Behind the fuses of a 600 V, 60 A switch, an insulating support on the steel rear wall carries the three outgoing terminals at 48 mm centres. Taking each fuse clip's bolt as zero, a copper strap 18 x 3 mm runs from -22 to 54 mm with its underside 14 mm above the wall; the clip's legs are 14 mm long, 48 mm high from the wall and 31.7 mm across their outer edges, which lie 47.2 mm above the wall, and an 18 mm wide wire lug is bolted at 35 mm, with its wire leaving toward the strap's far end. Neighbouring phases need 25.4 mm through air, neither clip nor lug may turn when it is tightened, and the fitter needs room to bend stiff 4 AWG wires beyond the lugs; 2,000 a year.

Two clips in neighbouring poles are only 16 mm apart in a straight line, so a barrier must lengthen the path. At 57 mm high and 3 mm thick on top, it gives about 2 x 11.8 + 3 = 26.6 mm over its edge.

The base is compression moulded BMC, which stays stiff beside warm fuses, with 1 degree of draft. A 4 mm slab carries four such barriers from -28 to 36 mm. Beyond that, only the two inner ones go on, 14 mm high, so that the wires can bend over them.

Each strap lies on a plinth, with pockets under the clip and lug bolts for nut plates and cored holes for tapping screws. Ribs stand on both sides of clip and lug and take the tightening torque, so the fitter needs no second tool.

Two screw posts stand in each inner barrier, where they lie between the poles.

The model, in CadQuery:

```python
"""Fuse base: x runs along the straps, with the clips' bolts at x = 308; v runs across the poles from the middle one, and w up from the wall."""

import cadquery as cq

PLATE = 3
DRAFT = 1
PITCH = 48
POLES = (-PITCH, 0, PITCH)
BARRIERS = [k * PITCH / 2 for k in (-3, -1, 1, 3)]
SLAB, DECK, BARRIER_T, BARRIER_H = 4, 14, 5, 57
STRAP_W, STRAP_TOP = 18, DECK + PLATE
CLIP_W = 14
CLIP_X = (188, 308)
LUG_X = 343
LOAD_STRAP = {"ends": (286, 362), "bolts": (CLIP_X[1], LUG_X), "screws": (293, 355)}
FUSE_BASE = (280, 344)
SLABS = ((33, 223), (273, 375))
BASE_SCREWS = ((95, 195), (292, 336))
BASE_SINK = (8.4, 6.4)
PILOT = (3.75, 3.5)  # cored for 4.2 tapping screws: mouth, floor
LUG_SCREW = 14


def block(x0, x1, wide, w0, w1, across=(0,)):
    """Drafted blocks of a moulding, one at each v: the root lies at w0."""
    blocks = (
        cq.Workplane("XY", origin=(0, 0, w0))
        .pushPoints([((x0 + x1) / 2, v) for v in across])
        .rect(x1 - x0, wide)
        .extrude(abs(w1 - w0), taper=DRAFT)
    )
    if w1 < w0:
        blocks = blocks.mirror("XY", (0, 0, w0))
    return blocks


def cones(r0, r1, height, w0, points):
    """Upright cones, one at each point: r0 is the radius at the low end, w0."""
    return (
        cq.Workplane("XY", origin=(0, 0, w0))
        .pushPoints(points)
        .eachpoint(cq.Solid.makeCone(r0, r1, height))
    )


def base(ends, slab, screws, straps):
    """A slab, four barriers with their screw posts, and a plinth under each strap."""
    body = block(*slab, 2 * BARRIERS[-1] + 2, 0, SLAB)
    body = body.union(block(*ends, BARRIER_T, 0, BARRIER_H, BARRIERS))
    for strap in straps:
        x0, x1 = strap["ends"]
        body = body.union(block(x0 - 2, x1 + 2, STRAP_W + 7, 0, DECK, POLES))
        for x in strap["bolts"]:  # room for a nut plate
            body = body.cut(block(x - 7.5, x + 7.5, 11.5, DECK, DECK - 8, POLES))
        points = [(x, v) for x in strap["screws"] for v in POLES]
        body = body.cut(cones(PILOT[1] / 2, PILOT[0] / 2, 11, DECK - 11, points))
    points = [(x, v) for x in screws for v in BARRIERS[1:3]]
    return (
        body.union(cones(5.5, 5.2, 17, 0, points))
        .cut(cones(PILOT[0] / 2, PILOT[1] / 2, 13, 0, points))
        .cut(cones(BASE_SINK[1] / 2, BASE_SINK[1] / 2 - 2, 2, 0, points))
    )


def lips(x0, x1):
    """Ribs on both sides of a strap, that keep it and what is bolted to it from turning."""
    return block(x0, x1, 2.5, DECK, DECK + 8, [v + side * (STRAP_W / 2 + 1.45) for v in POLES for side in (-1, 1)])


def clip_ribs(x):
    """Ribs on both sides of a fuse clip, that keep it from turning."""
    return block(x - CLIP_W / 2 - 1, x + CLIP_W / 2 + 1, 3.5, 0, STRAP_TOP + 5, [v + side * 12.5 for v in POLES for side in (-1, 1)])


result = (
    base(FUSE_BASE, SLABS[1], BASE_SCREWS[1], (LOAD_STRAP,))
    .union(lips(LUG_X - LUG_SCREW - 7, LUG_X + 6))
    .union(clip_ribs(CLIP_X[1]))
    .union(block(FUSE_BASE[1] - 1, SLABS[1][1], BARRIER_T, 0, DECK, BARRIERS[1:3]))  # low where the wires bend
)
```
